A 1 kg robot rests its front on one small trailing wheel, and this is that wheel without its tyre. It turns freely on a fixed steel dowel, 2 mm in diameter, between two fork cheeks 8.2 mm apart, and carries a rubber ring of 16 mm inside diameter and 3 mm cord; over the ring it must measure 22 mm, as the dowel lies 11 mm above the floor. It rolls at up to 0.2 m/s on a clean indoor board, without lubrication, and takes 36 N when a hand presses on the robot. One is wanted.

At 0.2 m/s the wheel turns at about 175 rpm on a bare steel pin, so the material has to be its own bearing. Acetal runs dry on steel, and 36 N over a bore about 2 × 7.8 mm is only 2.3 MPa. I turn it and ream the bore to 2.05 mm in one chucking, so the groove runs true to it.

The groove is 16.2 mm across at its floor, which stretches the ring slightly and holds it. It is 3.2 mm wide for the 3 mm cord. The rim's 19 mm diameter leaves the rubber standing 1.5 mm proud, so the acetal never meets the floor.

The body is 6.8 mm wide. On each side a hub 5 mm across stands out 0.5 mm, to 7.8 mm in all. Only these hubs can touch the fork, close to the axis, where rubbing costs least torque.

CAD program (build123d, mm):

```python
"""Caster wheel. Turns on its pin; only the small hubs can touch the fork."""

import math
from build123d import *

PITCH = 8
PLAY = 0.2  # between neighbours
WIDTH = PITCH - PLAY
LEAD_IN = 0.3
SINK_ANGLE = 120
CASTER_D = 22
CASTER_CORD = 3
CASTER_RIM_D = 19
CASTER_BORE = 2.05
CASTER_HUB_D = 5
CASTER_HUB_L = 0.5
HANGING = (Align.CENTER, Align.CENTER, Align.MAX)


def sink(d):
    """The tool that countersinks a hole to that diameter, in a face that looks up from z = 0."""
    with BuildPart() as cone:
        Cone(0, d / 2, d / 2 / math.tan(math.radians(SINK_ANGLE / 2)), align=HANGING)
    return cone.part


def turned(profile):
    """A solid of revolution from (radius, z) corners."""
    with BuildPart() as part:
        with BuildSketch(Plane.XZ):
            Polygon(*profile, align=None)
        revolve(axis=Axis.Z)
    return part.part


CASTER_GROOVE_D, CASTER_GROOVE_W, CASTER_SINK_D = CASTER_D - 2 * CASTER_CORD + PLAY, CASTER_CORD + PLAY, CASTER_BORE + 2 * LEAD_IN

cheek = WIDTH / 2 - CASTER_HUB_L
half = [(CASTER_GROOVE_D / 2, CASTER_GROOVE_W / 2), (CASTER_RIM_D / 2, CASTER_GROOVE_W / 2), (CASTER_RIM_D / 2, cheek), (CASTER_HUB_D / 2, cheek), (CASTER_HUB_D / 2, WIDTH / 2), (CASTER_BORE / 2, WIDTH / 2)]
blank, mouth = turned(half + [(r, -z) for r, z in reversed(half)]), sink(CASTER_SINK_D)
with BuildPart() as wheel:
    add(blank)
    with Locations((0, 0, WIDTH / 2)):
        add(mouth, mode=Mode.SUBTRACT)

result = wheel.part
```
